- Body of an air valve that fills and empties a spring-return drive.
- Datum: midway between two ports on the drive's flat pad; right and up are positive, depth is measured out from the pad.
- Ports at ±12: left fills the drive, right lets its spring rooms breathe. Each has a 16 x 2 mm O-ring. M5 threads at ±12, ±16.
- Spool: 10.9 mm, 6.5 up, 14 deep. It enters from the left and works 7 mm leftwards. Its O-rings, 11.3 mm outside, rest at -23, -5.5 and 12.5.
- Left end, at -32: a cover with M3 screws at depth/height 7/14.5 and 21/-14.5.
- Right end, at 32: a pilot unit with M3 screws at 3.5/16.5 and 24.5/-14.5. It takes supply air at 14.8/-7.6 through a 3 x 1 mm O-ring. Its 22 mm piston, in line with the spool, needs a vent.
- From below: G1/4 supply, up to 8 bar; two G1/8 exhausts.
- 3,000 a year.

Every passage can be a straight hole, so the body is milled from 6061-T6 bar, 64 x 28 x 40 mm, and black anodised.

- **Seals:** drillings at three places lie where O-rings pass, in work or at assembly. There the 11 mm bore widens to 11.7 mm, so the 11.3 mm rings pass clear of the edges and ride back on 21° ramps.
- **Outlet:** two 2.5 mm holes, one above the other. One hole of equal area would be 3.5 mm wide, and with its ramps would leave the middle ring only 0.03 mm of plain bore at each end of the stroke.
- **Mounting:** two screws on a diagonal. One at lower left would cut into the exhaust thread. The upper screw's hole leaves 1.25 mm to the spool bore: 0.8 × 11 / (2 × 1.25) = 3.5 MPa.
- **Pilot air:** a 2.2 mm hole from the right end meets the supply port. The right exhaust sits 4 mm nearer the pad, so this hole passes it with 1.0 mm between.
- **Vent:** a 1 mm deep slot in the right end face.

CAD program (CadQuery, mm):

```python
"""Spool body. Origin in the middle of the block, x right, z up; the drive's pad lies at y = 14, so depth = 14 - y."""

from math import radians, tan
import cadquery as cq

PITCH = {3: 0.5, 5: 0.8, 6: 1, 8: 1.25, 9.73: 0.907, 13.16: 1.337}
CORE = {3: 2.5, 5: 4.2, 6: 5, 8: 6.8, 9.73: 8.8, 13.16: 11.8}
CLEAR = {3: 3.4, 5: 5.5, 6: 6.6, 8: 9}
G18, G14 = 9.73, 13.16  # ISO 228 G1/8 and G1/4
RUN_OUT = 2  # pitches of core hole under a thread
PLAY = 0.1  # each relief's widest part is longer than its drilling by so much
LEAD, LEAD_ANGLE = 0.4, 30  # lead-ins for seals: wider by so much a side
NAMUR_X = 12
NAMUR_H = 16
BLOCK_L, BLOCK_W, BLOCK_H, BLOCK_R = 64, 28, 40, 1
COVER_SCREWS = [(7, 14.5), (-7, -14.5)]
PILOT_SCREWS = [(10.5, 16.5), (-10.5, -14.5)]
MOUNT_SCREWS = [(-NAMUR_X, NAMUR_H), (NAMUR_X, -NAMUR_H)]
MOUNT_SINK = (10, 5.5)
SPOOL_D = 11
SPOOL_Z = 6.5
OUTLET_X, OUTLET_Z, OUTLET_D = -9, (2.5, 6), 2.5  # to the centre chamber
BREATHER = (16.5, 4)  # x, z: the spring chambers are always open to the second exhaust
EXHAUST_X, EXHAUST_Y, WAY_D = (-18.5, 21), 4, 3.8
INLET_THREAD, EXHAUST_THREAD, INLET_D, FACE_SEAL = 12.5, 8.5, 5.5, (20, 1.5)
RELIEFS = [(EXHAUST_X[0], WAY_D), (OUTLET_X, OUTLET_D), (0, INLET_D)]
RELIEF_D, RAMP = 11.7, 0.9  # the seals pass under the drillings and ride back on ramps of 21 degrees
FEED, FEED_D, FEED_SEAL = (-0.8, -7.6), 2.2, (5, 0.75)  # pilot air
BLOCK_THREAD = 8
VENT = (5, 1)
VENT_Y = -9.5


def bore(face, places, d, depth):
    return face.pushPoints(places).circle(d / 2).extrude(depth)


def tap(face, places, d, depth, way=1):
    """A threaded hole with its core hole; way=-1 goes against the face's normal."""
    thread = bore(face, places, d, way * depth)
    return thread.union(bore(face, places, CORE[d], way * (depth + RUN_OUT * PITCH[d])))


def relief_outline(x, hole):
    flat = (hole + PLAY) / 2
    return [(x - flat - RAMP, SPOOL_D / 2), (x - flat, RELIEF_D / 2), (x + flat, RELIEF_D / 2), (x + flat + RAMP, SPOOL_D / 2)]


end, back, foot = BLOCK_L / 2, BLOCK_W / 2, -BLOCK_H / 2
back_face = cq.Workplane("XZ", origin=(0, back, 0))
front_face = cq.Workplane("XZ", origin=(0, -back, 0))
foot_face = cq.Workplane("XY", origin=(0, 0, foot))
pilot_face = cq.Workplane("YZ", origin=(end, 0, 0))
cover_face = cq.Workplane("YZ", origin=(-end, 0, 0))

body = cq.Workplane("XY").box(BLOCK_L, BLOCK_W, BLOCK_H).edges("|X").fillet(BLOCK_R)

# spool bore, with its reliefs and a lead-in at each end
reliefs = [corner for relief in RELIEFS for corner in relief_outline(*relief)]
lead_depth = LEAD / tan(radians(LEAD_ANGLE))
spool_bore = (
    cq.Workplane("XZ", origin=(0, 0, SPOOL_Z))
    .polyline([
        (-end, 0),
        (-end, SPOOL_D / 2 + LEAD),
        (-end + lead_depth, SPOOL_D / 2),
        *reliefs,
        (end - lead_depth, SPOOL_D / 2),
        (end, SPOOL_D / 2 + LEAD),
        (end, 0),
    ])
    .close()
    .revolve(360, (0, 0, 0), (1, 0, 0))
)
body = body.cut(spool_bore)

# end faces
body = body.cut(tap(pilot_face, PILOT_SCREWS, 3, BLOCK_THREAD, way=-1))
body = body.cut(tap(cover_face, COVER_SCREWS, 3, BLOCK_THREAD))

# back face
body = body.cut(bore(back_face, [(-NAMUR_X, 0), (NAMUR_X, 0)], *FACE_SEAL))
body = body.cut(bore(back_face, [(OUTLET_X, z) for z in OUTLET_Z], OUTLET_D, back))
body = body.cut(bore(back_face, [BREATHER], WAY_D, back))

# ports in the foot
exhausts = [(x, EXHAUST_Y) for x in EXHAUST_X]
body = body.cut(tap(foot_face, exhausts, G18, EXHAUST_THREAD))
body = body.cut(bore(foot_face, exhausts, WAY_D, SPOOL_Z - foot))
body = body.cut(tap(foot_face, [(0, 0)], G14, INLET_THREAD))
body = body.cut(bore(foot_face, [(0, 0)], INLET_D, SPOOL_Z - foot))

# pilot air
body = body.cut(bore(pilot_face, [FEED], FEED_D, -(end - 4)))
body = body.cut(bore(pilot_face, [FEED], FEED_SEAL[0], -FEED_SEAL[1]))

# vents the room behind the pilot piston
vent = (
    pilot_face.pushPoints([(-back, 0)])
    .slot2D(2 * (VENT_Y + back) + VENT[0], VENT[0])
    .extrude(-VENT[1])
)
body = body.cut(vent)

# mounting screws
body = body.cut(bore(front_face, MOUNT_SCREWS, CLEAR[5], -BLOCK_W))
body = body.cut(bore(front_face, MOUNT_SCREWS, MOUNT_SINK[0], -MOUNT_SINK[1]))

result = body
```
